- Sits under a removable patient table and carries the four studs by which it locks on.
- Datum: the plate's centre, underside; y points to the patient.
- Studs below at (±150, −160) and (±165, 142.7). Each has a 16 mm pilot, 3 mm high, then an M12 × 1 thread that ends 15 mm above the datum.
- Two table supports stand on top at x = ±132.5, 35 mm wide, from y = −190 to 195. M10 screws go up through the plate into the table at y = −110, 90 and 175.
- Below lies a flat plate, 430 mm square with 35 mm corners, which it must rest on fully.
- The load tips the table forward: each rear stud pulls 2.6 kN. If the rear clamps fail, each front stud pulls 16 kN.
- Lifted by hand at every table change; 20 a year.

The table tips about this plate's front edge, so the further forward that edge lies, the less the studs pull. At 380 × 400 mm the plate comes within 15 mm of the lower plate's edge in y, and its corners still rest inside the rounded ones below.

The studs set the thickness. Their tapped holes need about 22 mm with the drill's tip, and 25 mm keeps them blind with 3 mm to spare. In the fault case 16 kN acts on the 11.5 mm of thread above the seat, and the plate's thread fills 7/8 of that length at its root: 16,000 / (π × 12 × 11.5 × 7/8) = 42 MPa, which 6061 bears. A 16 mm seat, 3.5 mm deep, centres each stud, because a thread alone would let it stray.

The M10 heads are sunk 11 mm from below, so none stands proud of the face that lands on the lower plate.

Tooling plate comes flat, so the faces need no heavy cuts. The plate is milled and drilled in a jig.

Left sharp, the outer edges of both faces could cut the hands that lift the table, so they are chamfered by 0.4 mm all round.

CAD program (FreeCAD, mm):

```python
"""Adapter plate."""

import math
import FreeCAD as App
import Part
from FreeCAD import Vector

CLEAR = {3: 3.4, 4: 4.5, 5: 5.5, 6: 6.6, 8: 9, 10: 11, 12: 13.5, 14: 15.5, 16: 17.5}
SINK = {4: 8, 5: 10, 6: 11, 8: 15, 10: 18, 12: 20, 14: 24}
LEAD = 0.5  # lead-in of seats and spigots
EDGE_BREAK = 0.4  # on the outer edges, which a hand meets
ADAPTER_SIZE, ADAPTER_T = (380, 400), 25
COUPLER_AT = [(-150, -160), (150, -160)]
STUD_NECK = 14
STUD_PILOT = (16, 3)
LOCK_X = 165
LOCK_Y = 160
LOCK_D = 20
NECK_ROOM = 0.3  # gap between a front stud's neck and the shaft that locks it
LOCK_STUD_Y = LOCK_Y - (LOCK_D + STUD_NECK) / 2 - NECK_ROOM
CHEEK_X = 132.5
CHEEK_SCREW_YS = (-110, 90, 175)


def seat(body, spots, d, depth):
    tools = []
    for x, y in spots:
        tools.append(Part.makeCone(d / 2 + LEAD, d / 2, LEAD, Vector(x, y, 0)))
        tools.append(Part.makeCylinder(d / 2, depth, Vector(x, y, 0)))
    return body.cut(tools)


def tap(body, spots, d, depth, pitch):
    """A blind thread; the tap drill goes three pitches deeper."""
    core, floor = (d - pitch) / 2, depth + 3 * pitch
    tools = []
    for x, y in spots:
        tools.append(Part.makeCylinder(d / 2, depth, Vector(x, y, 0)))
        tools.append(Part.makeCylinder(core, floor, Vector(x, y, 0)))
        tools.append(Part.makeCone(core, 0, core * math.tan(math.radians(20)), Vector(x, y, floor)))
    return body.cut(tools)


def counterbore(body, spots, m, deep, through):
    tools = []
    for x, y in spots:
        tools.append(Part.makeCylinder(SINK[m] / 2, deep, Vector(x, y, 0)))
        tools.append(Part.makeCylinder(CLEAR[m] / 2, through, Vector(x, y, 0)))
    return body.cut(tools)


STUDS = COUPLER_AT + [(x, LOCK_STUD_Y) for x in (-LOCK_X, LOCK_X)]
CHEEK_SCREWS = [(x, y) for x in (-CHEEK_X, CHEEK_X) for y in CHEEK_SCREW_YS]


def make_adapter_plate():
    width, length = ADAPTER_SIZE
    plate = Part.makeBox(width, length, ADAPTER_T, Vector(-width / 2, -length / 2, 0))
    corners = [e for e in plate.Edges if abs(e.CenterOfMass.z - ADAPTER_T / 2) < 0.01]
    plate = plate.makeFillet(3, corners)
    rims = [e for e in plate.Edges if abs(e.CenterOfMass.z - ADAPTER_T / 2) > ADAPTER_T / 2 - 0.01]
    plate = plate.makeChamfer(EDGE_BREAK, rims)
    plate = seat(plate, STUDS, STUD_PILOT[0], STUD_PILOT[1] + LEAD)
    plate = tap(plate, STUDS, 12, 17, 1)  # M12 x 1
    plate = counterbore(plate, CHEEK_SCREWS, 10, 11, ADAPTER_T)
    return plate.removeSplitter()


result = make_adapter_plate()
Part.show(result)
```
